- Rim on top of an outdoor cabinet's body, which seats the removable roof. Racks and shelves are lowered through it.
- Datum: mid width and cabinet front. The body is 1,680 x 900 mm; its walls and frames end level under the rim.
- Roof gasket: a band 16 mm wide, its middle line 824 mm either side, 46 and 884 mm back. It widens to 20 mm round the screws.
- Roof screws: six from below, at 0 and 640 mm either side, 46 and 884 mm back. Their shoulders are 8 mm thick and 5 mm long, and must leave the gasket 3 mm high.
- Passing through: shelves that reach 792 mm either side, and wall linings 808 mm wide.
- Two wire bundles run under the left edge, 798 and 807 mm from the middle, and are tied 185 mm back.
- Load: roof and 1,200 N of snow. IP55.
- 200 a year.

Everything here follows from one conflict: the gasket wants a wide rim, the racks want a wide opening. The window is 1,592 x 812 mm. That leaves 4 mm beside the shelves and 2 mm at each edge of a wall lining. The rim that remains is 44 mm wide at the sides, 60 mm at the front and 28 mm at the rear, and the gasket lies fully on it.

The frame is one flat piece of 2 mm galvanised sheet, laser cut. A rim without joints gives the gasket an even seat. Welded all round to walls and frames, it needs no folds of its own.

Thickness sets the seal: a 5 mm shoulder less 2 mm of sheet leaves the gasket its 3 mm. The six screw holes are 9.5 mm, so the 8 mm shoulders have 0.75 mm of play all round.

Two slots of 24 x 4 mm in the left rim take the cable ties.

The part in build123d (millimetres):

```python
"""Top frame."""

from build123d import *

PLATE = 2
STOP_HOLE = 9.5
WIDTH = 1680
DEPTH = 900
RECESS_X = 795
TOP_WINDOW_Y = (60, 872)
TOP_TIE_X, TOP_TIE_Y = (-798, -807), 185  # bars that the ties go round: one between window and first slot, one between the two slots
ROOF_SCREW_Y = (46, 884)
ROOF_SCREWS = [(x, y) for x in (-640, 0, 640) for y in ROOF_SCREW_Y]
Z = Vector(0, 0, 1)
CUT = Mode.SUBTRACT
STANDING = (Align.CENTER, Align.CENTER, Align.MIN)


def about(size, middle=0):
    return middle - size / 2, middle + size / 2


def on(point, way):
    """A place at the point, with its z axis along the way."""
    return Location(Plane(Vector(point), z_dir=way))


def block(x, y, z, mode=Mode.ADD):
    """A box from three spans."""
    with Locations((sum(x) / 2, sum(y) / 2, sum(z) / 2)):
        Box(abs(x[1] - x[0]), abs(y[1] - y[0]), abs(z[1] - z[0]), mode=mode)


def bosses(points, way, d, length, mode=Mode.ADD):
    with Locations(*[on(p, way) for p in points]):
        Cylinder(d / 2, length, align=STANDING, mode=mode)


def holes(points, way, d, depth):
    bosses(points, way, d, depth, CUT)


def run(section, axis, span, mode=Mode.ADD):
    """Extrudes a sketch over a span of "x" (drawn in y, z), "y" (in x, z) or "z" (in x, y)."""
    plane = {"x": Plane.YZ.offset(span[0]), "y": Plane.XZ.offset(-span[1]), "z": Plane.XY.offset(span[0])}[axis]
    extrude(plane * section, amount=span[1] - span[0], dir=plane.z_dir, mode=mode)


def windows(points, width, height, r=0):
    with BuildSketch() as field:
        with Locations(*points):
            RectangleRounded(width, height, r) if r else Rectangle(width, height)
    return field.sketch


def slots(points, length, width, angle=0):
    with BuildSketch() as field:
        with Locations(*points):
            SlotOverall(length, width, rotation=angle)
    return field.sketch


with BuildPart() as frame:
    block(about(WIDTH), (0, DEPTH), (0, PLATE))
    run(windows([(0, sum(TOP_WINDOW_Y) / 2)], 2 * RECESS_X + 2, TOP_WINDOW_Y[1] - TOP_WINDOW_Y[0], 2), "z", (0, PLATE), CUT)
    holes([(x, y, 0) for x, y in ROOF_SCREWS], Z, STOP_HOLE, PLATE)
    run(slots([(x - 4, TOP_TIE_Y) for x in TOP_TIE_X], 24, 4, 90), "z", (0, PLATE), CUT)  # for cable ties

result = frame.part
```
